Reagent strips, 5 x 120 mm and up to 1 mm thick, fall edgewise down a 2.5 mm chute. A rotor below must hold each one while its face is checked, swallow it, turn, and release it through a single exit either way up. Datum: the rotor's axis and the inner face of the rear side plate.

- Side plates 129 mm apart inside. The front one, 6.35 mm thick, has a 12.0 mm plain hole as bearing; the rear one has 12.5 mm clearance.
- The housing between them is 12.6 mm in diameter.
- A motor behind, its face 29 mm from the datum face, has a 5 mm D-shaft 20 mm long, with the flat 2 mm from the axis.
- A 3 mm pressed pin must swing through an optical fork 11.5 mm in front of the front plate and straight above the axis, when the rotor stands ready to take a strip.
- 360 degrees a second, no lubricant. 300 a year.

The rotor runs dry in an aluminium hole and strips slide through it, so I make it of acetal. It is turned to 11.92 mm, which leaves 0.08 mm in the front plate, and is 177.4 mm long from the motor to a 16 mm nose.

A slot 2.5 mm wide, matching the chute, goes right through it. Upright, it takes the strip in; lying across, it offers a closed round surface on which the strip waits. Being open at both ends, it can release a strip after a short or a long turn, and that turns it over. Both mouths flare by 0.6 mm at 45 degrees to lead the strip in. The slot is 132.5 mm long, 1.75 mm past each plate's inner face, so its rounded ends never touch a strip.

The rear end has a 5.02 mm bore, 18 mm deep, and an M3 set screw for the shaft's flat. The flag pin's 2.95 mm hole runs in the slot's direction, so home means slot upright.

CAD program (build123d, mm):

```python
"""Turner. Lying across, it holds a strip before the face sensors; upright, it takes it into its slot. A short turn to the exit lets the strip out as it is,
and a long turn the other way lets it out turned over. The motor's shaft enters at z = 0,
which is 26 mm behind the datum face and 3 mm clear of the motor's face; z runs to the front, and x points up when the slot is upright."""

import math
from build123d import *

HEAVY_T = 2.66
PLATE_T = 6.35
M3 = 3
SHAFT_D = 5
FEEDER_GAP = 129
TURNER_D = 12
TURNER_SLOT = 2.5
TURNER_FLARE = 0.6
TURNER_POST = 20
TURNER_SET = 7
TURNER_NOSE = 16
FLAG_OUT = 11.5
FLAG_SEAT = 2.95


def facing(origin, normal):
    """A plane for a single hole."""
    return Plane(origin, z_dir=normal)


def outline(points, radius=0):
    """A polygon, its corners rounded by their third number or by radius."""
    with BuildSketch() as shape:
        with BuildLine():
            Polyline(*[p[:2] for p in points], close=True)
        make_face()
        for p in points:
            if r := p[2] if len(p) > 2 else radius:
                fillet(shape.vertices().sort_by_distance((p[0], p[1], 0))[0], r)
    face = shape.sketch.face()
    return face if face.normal_at().Z > 0 else -face


def slab(face, plane, amount, mode=Mode.ADD, taper=0):
    """Extrudes a sketch from a plane into the part that is being built."""
    extrude(plane * face, amount=abs(amount), dir=plane.z_dir * math.copysign(1, amount), mode=mode, taper=taper)


def holes(plane, points, d, depth=20, sink=0):
    """Holes that enter at a plane, against its normal."""
    with Locations(*[plane.location * Pos(*p) for p in points]):
        CounterSinkHole(d / 2, sink / 2, depth, 90) if sink else Hole(d / 2, depth)


def about(middle, width):
    return middle - width / 2, middle + width / 2


def turned(points, mode=Mode.ADD):
    """Revolves a profile of radius and height about z."""
    revolve(Plane.XZ * outline(points), Axis.Z, mode=mode)


TURNER_R, TURNER_HUB = TURNER_D / 2 - 0.04, PLATE_T + TURNER_POST + HEAVY_T - 3
TURNER_L, TURNER_FLAG = (TURNER_HUB + FEEDER_GAP + PLATE_T + length for length in (TURNER_NOSE, FLAG_OUT))
TURNER_CUT = about(TURNER_HUB + FEEDER_GAP / 2, FEEDER_GAP + TURNER_SLOT + 1)
TURNER_PROFILE = [(SHAFT_D / 2 + 0.01, 0), (TURNER_R, 0), (TURNER_R, TURNER_L - 0.5), (TURNER_R - 0.5, TURNER_L), (0, TURNER_L), (0, 18), (SHAFT_D / 2 + 0.01, 18)]
FLARE_ROOT = math.sqrt(TURNER_R ** 2 - (TURNER_SLOT / 2 + TURNER_FLARE) ** 2) - TURNER_FLARE

with BuildSketch() as slot:
    SlotOverall(TURNER_CUT[1] - TURNER_CUT[0], TURNER_SLOT)
with BuildPart() as rotor:
    turned(TURNER_PROFILE)
    for side in (-1, 1):
        mouth = Plane((side * FLARE_ROOT, 0, sum(TURNER_CUT) / 2), x_dir=(0, 0, 1), z_dir=(side, 0, 0))
        slab(slot.sketch.face(), mouth, -TURNER_R, Mode.SUBTRACT)
        slab(slot.sketch.face(), mouth, 2, Mode.SUBTRACT, taper=-45)
    holes(facing((-TURNER_R, 0, TURNER_SET), (-1, 0, 0)), [(0, 0)], M3, TURNER_R)
    holes(facing((-TURNER_R, 0, TURNER_FLAG), (-1, 0, 0)), [(0, 0)], FLAG_SEAT, TURNER_D)

result = rotor.part
```
